- Job: lead thaw and wash water from a cold chamber's floor down through the insulation into a hose.
- Datum: underside of the chamber floor, 1.2 mm stainless 304 sheet, on the axis of its 12 mm drain hole.
- A drain plug, 11.8 mm in diameter, reaches 12.8 mm below the datum.
- The floor falls 2° toward its drain, and the drain hole's axis is square to the floor. The passage through the foam is plumb, 18.9 mm wide, and its middle meets that axis 34 mm below the datum. The cabinet's sheet has a 24 mm hole, and its lower face is 32 mm below the datum.
- The hose is silicone, 13 mm bore, 19 mm outside. It must start at least 10 mm below the cabinet sheet, where its clip can be reached, and needs 20 mm to hold on.
- Water and 70% ethanol, -35 to 30 °C; no pressure.
- Yearly need: 150.

A plain length of stainless tube does this. It is 304, like the floor, so it can be TIG welded to the sheet and leaves no joint to leak into the foam.

The tube is 15.875 mm outside with a 1.6 mm wall. Its 12.7 mm bore is wider than the 12 mm drain hole, so there is no step to hold water, and the plug goes in freely. Outside, it would leave 1.5 mm all round in the foam if it stood plumb. Its 2° lean puts it 34 x sin 2° = 1.2 mm off centre at the floor, so only 0.3 mm is left on one side there. The tube clears, but a weld bead round its outside does not: the upper edge of the foam's passage must be chamfered 2 mm before the floor is bonded in. The 13 mm hose stretches by 22% to go over it, which makes it grip before the clip is closed.

The length is 70 mm. Of this, 32 mm passes through foam and cabinet and 38 mm stands out below. With the hose starting 13 mm under the sheet, 25 mm is left for it to hold. Both ends are sawn square and deburred; nothing else is machined.

The part in CadQuery (millimetres):

```python
"""Drain stub."""

import cadquery as cq

STUB_D, STUB_WALL, STUB_L = 15.875, 1.6, 70


d = STUB_D
wall = STUB_WALL
length = STUB_L

result = cq.Workplane("XY").circle(d / 2).circle(d / 2 - wall).extrude(-length)
```
